Each of the 36 slots in a motor's stator must be closed toward the rotor once its coils are in, so that no wire comes out or touches the iron. At 5,000 motors a year that is 180,000 closures.

Radii are from the motor's axis. The slot's mouth is 2.2 mm wide. Behind it, at radius 51.2, the slot opens to 4.5 mm and widens by 0.175 mm per mm of radius. A 0.5 mm liner covers its side walls from radius 51.3 outward and stands 4.5 mm out of the 76 mm core at each end.

The closure goes in endways, after winding. Beyond the core the end turns begin at radius 55.1. The winding works at up to 480 V and about 133 °C, and is varnished afterwards.

A flat strip would close the mouth but leave a short path round its edges from wire to iron. I make the wedge a channel instead: its back covers the mouth, and its legs lie along the inside of the liner.

- **Section:** 0.5 mm thick and 3.5 mm deep. The back is about 3.5 mm wide, so it cannot pass the 2.2 mm mouth. The legs flare with the slot.
- **Leg length:** they end at radius 54.7, just under the end turns at 55.1, so the wedge slides in without catching wire.
- **Length:** 85 mm, level with the liner at both ends.

The section is constant, so the wedge is cut to length from strip bought ready creased to that shape. The material is PET faced with aramid paper for the heat; varnish then bonds it in the slot.

The part in OpenSCAD (millimetres):

```openscad
// Slot wedge.

$fn = 96;

SHEET_T = 0.5;  // the stator's core is stacked to length under the press, within half a sheet; the count is nominal
SHEETS = 152;
CORE_L = SHEET_T * SHEETS;
SLOTS = 36;
TOOTH_W = 4.4;
SLOT_FROM = 51.2;
LINER_T = 0.5;
CUFF = 4.5;
VARNISH = 0.02;
WEDGE_T = 0.5;  // the wedge is a channel whose legs lap the liner
WEDGE_LAP = 3.5;
SLOT_PITCH = 360 / SLOTS;

// Half the width of a slot between parallel teeth.
function slot_half(r, inset = 0) =
    let (a = SLOT_PITCH / 2)
    r * tan(a) - (TOOTH_W / 2 + inset) / cos(a);

// One outline of the channel, run on past the ends of the legs.
module channel_outline(r, inset) {
    side = [for (x = [r + inset, r + WEDGE_LAP + 2])
        [x, slot_half(x, 2 * VARNISH + LINER_T + inset)]];
    fillet_r = WEDGE_T + 0.1 - inset;
    offset(r = fillet_r) offset(delta = -fillet_r)
        polygon([
            [side[0][0], -side[0][1]],
            [side[1][0], -side[1][1]],
            side[1],
            side[0]
        ]);
}

// A channel that closes the liner at radius r, with its legs lying outward along the liner's walls.
module channel_section(r) {
    intersection() {
        difference() {
            channel_outline(r, 0);
            channel_outline(r, WEDGE_T);
        }
        // square ends on the legs
        translate([0, -TOOTH_W])
            square([r + WEDGE_LAP, 2 * TOOTH_W]);
    }
}

module wedge() {
    linear_extrude(CORE_L + 2 * CUFF)
        channel_section(SLOT_FROM + VARNISH);
}

wedge();
```
